A drone's motor mount is clamped to the end of a thin carbon arm. This part reinforces the tube there and seals the joint. Lengths are measured from the tube's end.

- Tube: 40 mm outside, 37 mm inside, with a 4.2 mm hole through both walls 8 mm from the end.
- Mount: 40 mm bore, gripping the tube from 4 to 40 mm back; a shoulder lies 5.5 mm beyond the tube's end.
- One M4 screw from each side passes mount and tube at the cross hole. Together they keep the rotor upright. They are set with thread lock.
- Bending where the tube enters the mount: 171 N x 88 mm = 15 N m.
- Three 5 mm leads pass through.
- No spray may get from the tube's outside into the mount.
- Each aircraft has four such joints; 2,000 a year.

A clamp can crush a 1.5 mm carbon wall, and a screw has nothing to hold in it. A metal sleeve inside solves both. It is turned from 6061-T6 tube, anodised and bonded in.

The body is 36.9 mm across, which leaves 0.05 mm all round for glue, and 40 mm long, so it backs the whole clamp. Its wall is 1.45 mm under most of the clamp. Toward the outer end the bore narrows from 34 to 30.5 mm, and the wall of 3.2 mm gives the two M4 threads about four and a half turns. The leads still pass freely.

Beyond the tube's end is a collar of 39.9 mm. It covers the tube's cut edge and stops on the mount's shoulder, which sets the depth. A groove in it, 2 mm wide with a floor of 37.6 mm, takes an O-ring of 1.5 mm cord. In the 40 mm bore the ring is squeezed by 0.3 mm, a fifth of its thickness. The two screw threads open into the liner's bore and so bypass the ring; the thread lock seals them.

The part in FreeCAD (millimetres):

```python
"""Tube liner. Bonded into the tube's end: it bears the clamp, takes the two cross screws, and seals in the mount.

x runs outward along the arm from the motor's axis; the tube's end lies at x = -48."""

import FreeCAD as App
import Part
from FreeCAD import Vector

TUBE_D = 40
TUBE_WALL = 1.5
MOUNT_X = (-88, 48)
TUBE_IN = 40
TUBE_END = MOUNT_X[0] + TUBE_IN
SEAT_END = TUBE_END + 5.5  # the liner's collar stops on this shoulder
LINER_GLAND = (37.6, 2)
LINER_BORES = (34, 30.5)
CROSS_X = TUBE_END - 8
CROSS_M = 4  # the cross screws' threads, cut at their nominal diameter
LINER_R, LINER_RING_X = TUBE_D / 2 - TUBE_WALL - 0.05, (TUBE_END + SEAT_END) / 2
LINER_OUT = [(LINER_R - 0.5, MOUNT_X[0]), (LINER_R, MOUNT_X[0] + 0.5), (LINER_R, TUBE_END), (TUBE_D / 2 - 0.05, TUBE_END), (TUBE_D / 2 - 0.05, SEAT_END)]
LINER_IN = [(LINER_BORES[1] / 2 + 1, SEAT_END), (LINER_BORES[1] / 2, SEAT_END - 1), (LINER_BORES[1] / 2, CROSS_X - 5), (LINER_BORES[0] / 2, CROSS_X - 7), (LINER_BORES[0] / 2, MOUNT_X[0])]


def turned(profile):
    """The solid that a profile of (radius, place along the x axis) sweeps."""
    points = [Vector(x, 0, r) for r, x in profile]
    face = Part.Face(Part.makePolygon(points + points[:1]))
    return face.revolve(Vector(0, 0, 0), Vector(1, 0, 0), 360)


d, w = LINER_GLAND
part = turned(LINER_OUT + LINER_IN)
part = part.cut(turned([(r, LINER_RING_X + s * w / 2) for r, s in ((d / 2, -1), (TUBE_D, -1), (TUBE_D, 1), (d / 2, 1))]))

# one cylinder across the liner makes both screw holes
part = part.cut(Part.makeCylinder(CROSS_M / 2, TUBE_D, Vector(CROSS_X, -TUBE_D / 2, 0), Vector(0, 1, 0)))

result = part
Part.show(result)
```
